Between a belt pulley and a spindle that moves lengthwise, this shaft passes on the torque. It turns at up to 3,000 rpm, reverses at every tapped hole, and doesn't move axially.

Datum: the bearing pair's face on the pulley's side, z toward the spindle.

- Pulley: bore 22 mm, 6 mm key, z = -53.5 to -18.5.
- Lip seal for a 25 mm shaft: z = -11.7 to -4.7.
- Bearings: bore 20 mm, z = 0 to 24, then an M20 x 1 lock nut 6 mm wide, held by thread locker.
- Beyond z = 50 it runs inside 22 mm holes.
- Spindle sleeve: internal spline, 19 teeth, module 0.7, 20 degrees, 36 mm long. It begins at z = 296 and moves from -3 to +98 mm. The sleeve's closed end comes back to z = 425.
- The spline needs grease from the pulley end.
- Torque: 5.7 N m, 17 N m peak.
- 1,500 a year.

The sleeve's travel sets the length. The shaft ends at z = 423, 2 mm short of the sleeve's closed end at its rearmost. At the foremost, 27 mm of spline still engage after the lead-ins. The splined part is 131 mm long.

I turn it from quenched and tempered 42CrMo4 bar that is bought gun drilled. The 5 mm bore carries grease from an M6 nipple thread at the pulley end to the spline. The spline is hobbed and nitrided, because it slides under torque at every stroke.

The diameters step from 22 mm for the pulley to 25 mm under the seal, which also gives both pulley and bearings a shoulder. Then come 20 mm for the bearings and 18 mm through the 22 mm holes.

The hob runs out in a neck of 11.5 mm, the weakest section: 17,000 N mm / 288 mm³ = 59 MPa.

The model, in build123d:

```python
"""Drive shaft. Its pulley end is on z = 0, so the brief's datum lies at z = 53. SHAFT_Z, SHAFT_PAIR_Z and KEY_Z count from a zero 23 mm before that end."""

import math
from build123d import *

LOW = (Align.CENTER, Align.CENTER, Align.MIN)
LEAD_IN = 0.5
EDGE_BREAK = 0.3
UNDERCUT_R, UNDERCUT_DEPTH = 1, 0.3  # at ground shoulders, where the wheel runs out
PILOT_FIT = 0.02
BEARING = (20, 42, 12)
SHAFT_SEAL = (25, 40, 7)
LOCK_NUT = (20, 32, 6, 4)  # KM4: M20 x 1, outside, height, slots
SEAT_FIT = 0.01  # k5 on bearing seats
NUT_RELIEF_D, NUT_RELIEF_W = 18.4, 2  # run-out of the M20 x 1 threads
SPLINE_MODULE = 0.7
SPLINE_TEETH = 19
SPLINE_BACKLASH = 0.08
SPLINE_D = SPLINE_MODULE * (SPLINE_TEETH + 2)
SPLINE_ROOT = SPLINE_MODULE * (SPLINE_TEETH - 2.5)
SHAFT_Z, SHAFT_L = 23, 476
SHAFT_PULLEY_D, SHAFT_PULLEY_L = 22, 34.5
SHAFT_PAIR_Z, SHAFT_THREAD_L = 76, 8
SHAFT_D, SHAFT_SPLINE_L, SHAFT_NECK_D, SHAFT_NECK_L = 18, 131, 11.5, 14
SHAFT_BORE, SHAFT_END_THREAD = 5, 9  # grease goes up it from an M6 nipple into the sleeve, and leaves through the spline
KEY, KEY_Z, KEY_DEPTH = (6, 25), 38, 3.5  # DIN 6885 A: section, length; its middle; depth in the shaft


def polar(radius, angle, centre=(0, 0)):
    return centre[0] + radius * math.cos(math.radians(angle)), centre[1] + radius * math.sin(math.radians(angle))


def stepped(steps, lead=LEAD_IN, inside=False):
    """(radius, z) along a shaft or bore from z = 0, given (diameter, end) of each step; every edge that stands out is chamfered."""
    side, points, start = (-1 if inside else 1), [], 0
    for k, (d, end) in enumerate(steps):
        r = d / 2
        over = [side * (r - steps[n][0] / 2) if 0 <= n < len(steps) else math.inf for n in (k - 1, k + 1)]
        first, last = [min(lead, drop) if drop > 0.05 else 0 for drop in over]
        points += [(r - side * first, start), (r, start + first)] if first else [(r, start)]
        points += [(r, end - last), (r - side * last, end)] if last else [(r, end)]
        start = end
    return [p for k, p in enumerate(points) if not k or math.dist(p, points[k - 1]) > 1e-6]


def half_section(outside, inside=None):
    """The face that is revolved about z, between an outer and an inner (radius, z) line."""
    inside = inside or [(0, outside[0][1]), (0, outside[-1][1])]
    with BuildSketch(Plane.XZ) as section:
        Polygon(*outside, *inside[::-1], align=None)
    return section.sketch


def ring(bore, outside, bottom, top):
    with BuildPart() as tube:
        with Locations((0, 0, bottom)):
            Cylinder(outside / 2, top - bottom, align=LOW)
            if bore:
                Cylinder(bore / 2, top - bottom, align=LOW, mode=Mode.SUBTRACT)
    return tube.part


def undercut(d, z, side):
    """The round groove at the end of a seat, which lies on this side of its shoulder at z."""
    with BuildPart() as groove:
        with BuildSketch(Plane.XZ):
            with Locations((d - UNDERCUT_DEPTH, z + side * UNDERCUT_R)):
                SlotOverall(d, 2 * UNDERCUT_R)
        revolve(axis=Axis.Z)
    return groove.part


def keyway(key, shaft_d, depth, z):
    """The room of a form A key on the +x side of a shaft."""
    with BuildPart() as way:
        with BuildSketch(Plane.YZ.offset(shaft_d / 2 - depth)):
            with Locations((0, z)):
                SlotOverall(key[1], key[0], rotation=90)
        extrude(amount=key[0])
    return way.part


def spline_outline(root, tip, thicker):
    """Involute teeth at 20 degrees between two diameters, the first on +x."""
    pitch_r, pressure = SPLINE_MODULE * SPLINE_TEETH / 2, math.radians(20)
    base = pitch_r * math.cos(pressure)

    def half_angle(r):
        roll = math.acos(min(base / r, 1))
        return math.degrees(math.pi / (2 * SPLINE_TEETH) + thicker / (2 * pitch_r) + math.tan(pressure) - pressure - math.tan(roll) + roll)

    radii = [root / 2, pitch_r, (pitch_r + tip / 2) / 2, tip / 2]
    if root / 2 < base - 0.1:
        radii.insert(1, base)
    flank = [(r, -half_angle(r)) for r in radii] + [(r, half_angle(r)) for r in radii[::-1]]
    return [polar(r, a + 360 * k / SPLINE_TEETH) for k in range(SPLINE_TEETH) for r, a in flank]


SHAFT_SEAT = SHAFT_PAIR_Z - SHAFT_Z
SHAFT_NUT = SHAFT_SEAT + 2 * BEARING[2]
SHAFT_SPLINE = SHAFT_L - SHAFT_SPLINE_L
SHAFT_STEPS = [(SHAFT_PULLEY_D - PILOT_FIT, SHAFT_PULLEY_L), (SHAFT_SEAL[0], SHAFT_SEAT), (BEARING[0] + SEAT_FIT, SHAFT_NUT), (LOCK_NUT[0], SHAFT_NUT + SHAFT_THREAD_L),
               (SHAFT_D, SHAFT_SPLINE - SHAFT_NECK_L), (SPLINE_D, SHAFT_L)]
SHAFT_BORES = [(6, SHAFT_END_THREAD), (SHAFT_BORE, SHAFT_L)]
SHAFT_UNDERCUTS = [(*SHAFT_STEPS[0], -1), (SHAFT_STEPS[2][0], SHAFT_SEAT, 1)]

with BuildPart() as shaft:
    revolve(half_section(stepped(SHAFT_STEPS), stepped(SHAFT_BORES, EDGE_BREAK, inside=True)), Axis.Z)
    add(ring(NUT_RELIEF_D, SHAFT_SEAL[0], SHAFT_NUT - NUT_RELIEF_W / 2, SHAFT_NUT + NUT_RELIEF_W / 2), mode=Mode.SUBTRACT)
    for place in SHAFT_UNDERCUTS:
        add(undercut(*place), mode=Mode.SUBTRACT)
    add(ring(SHAFT_NECK_D, SHAFT_D, SHAFT_SPLINE - SHAFT_NECK_L, SHAFT_SPLINE), mode=Mode.SUBTRACT)  # the hob runs out here
    with BuildSketch(Plane.XY.offset(SHAFT_SPLINE)):
        Circle(SHAFT_D / 2)
        Polygon(*spline_outline(SPLINE_ROOT, SPLINE_D + 0.1, -SPLINE_BACKLASH), align=None, mode=Mode.SUBTRACT)
    extrude(amount=SHAFT_SPLINE_L, mode=Mode.SUBTRACT)
    add(keyway(KEY, SHAFT_PULLEY_D, KEY_DEPTH, KEY_Z - SHAFT_Z), mode=Mode.SUBTRACT)

result = shaft.part
```
